A hoist on a plastering machine turns its rope three times by 180°. All three places take the same wheel, so 600 are needed a year.

Dimensions are from the wheel's centre.
- Rope: galvanised steel, 3.2 mm, 7 x 19. It should bend round no less than 18 times its diameter, and it runs on at up to 2.2° to the side.
- Bearing: sealed ball bearing 15 x 35 x 11 mm, on a fixed pin, centred in the wheel.
- Cheeks on both sides, 18 mm apart in two places and 18.5 mm in the third. Spacers hold the bearing's inner ring between them.
- The nearest surface beyond the rim is 34 mm from the centre in two places and 35 mm in the third.

The greatest rope pull is 1,490 N, so 2,980 N act on the bearing. The rope goes slack when the load lands, and must not leave the wheel then. Mortar dust gets everywhere.

Rope size and bend ratio set the diameter: 60 mm to the rope's centre is 18.75 times 3.2 mm.

The rim is 66 mm. That leaves 1 mm to the nearest surface, 2 mm in the third place. A 3.2 mm rope can't slip through either gap, so the surroundings keep it in the groove when it goes slack, and the rim needs no guard.

The groove's radius is 1.7 mm, just over half the rope, to support it without pinching. Its flanks open at 45° in all, far more than the 2.2° at which the rope runs on.

I turn it from C45, since a gritty steel rope would soon cut into aluminium. Seat and groove are made in one chucking and so run true to each other. The outer ring turns with the wheel, so its seat is a press fit, 0.02 mm under 35 mm, against a 1.5 mm lip. At 14 mm wide the wheel has 2 mm on each side between the cheeks, 2.25 mm in the third place. It is zinc plated, except for the seat.

CAD program (CadQuery, mm):

```python
"""Sheave."""

import math
import cadquery as cq

LEAD_IN = 0.5
ROPE_D = 3.2
SHEAVE_PITCH_D, SHEAVE_D, SHEAVE_W, SHEAVE_LIP_D, GROOVE_R, GROOVE_ANGLE = 60, 66, 14, 30, 1.7, 45
BEARING_D = 35
BEARING_W = 11
BEARING_GRIP = 0.02

w, R, seat, flank = SHEAVE_W / 2, SHEAVE_D / 2, (BEARING_D - BEARING_GRIP) / 2, math.radians(GROOVE_ANGLE / 2)
groove_floor = (SHEAVE_PITCH_D - ROPE_D) / 2
apex = groove_floor + GROOVE_R - GROOVE_R / math.sin(flank)
mouth = (R - apex) * math.tan(flank)

# where the groove's round floor runs into its flanks
tangent_r = groove_floor + GROOVE_R - GROOVE_R * math.sin(flank)
tangent_z = GROOVE_R * math.cos(flank)

half_section = (
    cq.Workplane("XZ")
    .moveTo(SHEAVE_LIP_D / 2, -w)
    .lineTo(R, -w)
    .lineTo(R, -mouth)
    .lineTo(tangent_r, -tangent_z)
    .threePointArc((groove_floor, 0), (tangent_r, tangent_z))
    .lineTo(R, mouth)
    .lineTo(R, w)
    .lineTo(seat + LEAD_IN, w)
    .lineTo(seat, w - LEAD_IN)
    .lineTo(seat, -BEARING_W / 2)
    .lineTo(SHEAVE_LIP_D / 2, -BEARING_W / 2)
    .close()
)

result = half_section.revolve(360, (0, 0, 0), (0, 1, 0))
```
